An optical encoder rides on the rear end of a servo motor's shaft at up to 6,000 rpm. This spindle joins the two. Zero is the end face of the motor shaft, and positions count away from the motor.

- Motor shaft: a 1:10 taper socket, 7.8 mm at its mouth and 9.5 mm deep, with an M4 thread beyond its floor, countersunk to 4.4 mm.
- An M4 x 50 cap screw from the far end pulls the spindle in, tightened to 1.2 N m. Its tip must reach −16.
- For service, the spindle must be pushed out of the taper with a common screw and no puller.
- Two 688 bearings, bore 8, at 5.5 to 10.5 and 13 to 18.
- Glass code disc, bore 9, 1 mm thick, at 19.7. It is shifted by up to 0.15 mm until its track runs true, then glued.
- Brass pinion, bore 8, 1 mm thick, at 29.4, glued.
- 4,000 a year.

Run-out between taper and bearings makes the whole encoder wobble. Both are therefore ground in one set-up after turning. Stainless 303 machines well and does not rust in an unpainted, precise seat.

The spindle is hollow, for the long screw. It ends at 34, which puts the M4 x 50 screw's tip at −16. The taper is 8 mm long and stops 1.5 mm short of the socket's floor, so it always seats on its cone.

Its inner end has an M5 thread, 7.5 mm long, through which the M4 screw passes freely. An M5 x 50 screw driven in instead bears in the countersink at the socket's floor and pushes the spindle out. Above the thread the bore widens to 5.2 mm, leaving a 1.4 mm wall under the bearings. The M4 screw presses with about 1,500 N, or 57 MPa in the 7.8 mm neck between taper and bearings.

A 10 mm collar stops the upper bearing. A 16 mm flange carries the disc, round a pilot of 8.7 mm that allows the centring shift.

The model, in CadQuery:

```python
"""Encoder shaft.

z = 0 lies 3 mm beyond the motor shaft's end face: add 3 to a z for its position in the brief.
REAR_AT, SHAFT_END_AT and ENCODER_AT count from the motor's front flange face.
"""

import math
import cadquery as cq

REAR_AT = 150
SEAT_FIT = 0.005
GLUE = 0.03  # play of a glued seat
ENCODER_BEARING = (8, 16, 5, 10.6)  # 688
POST_TOP = 44.7
SHAFT_END_AT = 192
TAPER_D, TAPER_L, TAPER = 7.8, 8, 0.1  # 1:10 encoder taper
SUPPORT_T = 0.3
ENCODER_AT = REAR_AT + POST_TOP + SUPPORT_T
ENCODER_LIP = 2.5
SPACER_L = 2.5
CHAMBER = ENCODER_LIP + 2 * ENCODER_BEARING[2] + SPACER_L
CODE_BORE = 9
CODE_T = 1
CODE_AT = 16.7
CODE_PLAY = 0.3  # the disc is shifted on its pilot until its track runs true within 0.003, and then glued
SPINDLE_END, SPINDLE_BORE, SPINDLE_COLLAR_D, SPINDLE_FLANGE_D = 31, 5.2, 10, 16
JACK_TAP = 7.5  # M5 in the taper's end: an M5 x 50 in place of the central screw bears in the countersink at the socket's floor and lifts the encoder off


def broken(outline):
    """A turned outline with its chamfers cut: plain corners (diameter, z)."""
    corners = []
    for k, (d, z, *edge) in enumerate(outline):
        for other in (outline[k - 1], outline[(k + 1) % len(outline)]) if edge else ():
            share = edge[0] / math.hypot((other[0] - d) / 2, other[1] - z)
            corners.append((d + (other[0] - d) * share, z + (other[1] - z) * share))
        if not edge:
            corners.append((d, z))
    return corners


def section(*outline):
    """Half of a turned section, to be revolved about z."""
    return cq.Workplane("XZ").polyline([(d / 2, z) for d, z in broken(outline)]).close()


TAPER_AT = SHAFT_END_AT - ENCODER_AT
SPINDLE_D, PINION_SEAT_D, CODE_PILOT_D = ENCODER_BEARING[0] + SEAT_FIT, ENCODER_BEARING[0] - GLUE, CODE_BORE - CODE_PLAY
SPINDLE_FRONT = [(0, TAPER_AT - TAPER_L), (TAPER_D - TAPER_L * TAPER, TAPER_AT - TAPER_L, 0.3), (TAPER_D, TAPER_AT), (TAPER_D, ENCODER_LIP - 1), (SPINDLE_D, ENCODER_LIP - 0.5), (SPINDLE_D, CHAMBER),
                 (SPINDLE_COLLAR_D, CHAMBER), (SPINDLE_COLLAR_D, CODE_AT - 1), (SPINDLE_FLANGE_D, CODE_AT - 1), (SPINDLE_FLANGE_D, CODE_AT)]
SPINDLE_REAR = [(0, SPINDLE_END), (PINION_SEAT_D, SPINDLE_END, 0.3), (PINION_SEAT_D, CODE_AT + CODE_T + 0.3), (CODE_PILOT_D, CODE_AT + CODE_T + 0.3, 0.1), (CODE_PILOT_D, CODE_AT), (SPINDLE_FLANGE_D, CODE_AT)]

spindle = (
    section(*SPINDLE_FRONT, *SPINDLE_REAR[-2::-1])
    .revolve(360, (0, 0), (0, 1))
    .copyWorkplane(cq.Workplane("XY", origin=(0, 0, SPINDLE_END)))
    .hole(5)  # M5
    .copyWorkplane(cq.Workplane("XY", origin=(0, 0, SPINDLE_END)))
    .hole(SPINDLE_BORE, SPINDLE_END - (TAPER_AT - TAPER_L + JACK_TAP))
)

result = spindle
```
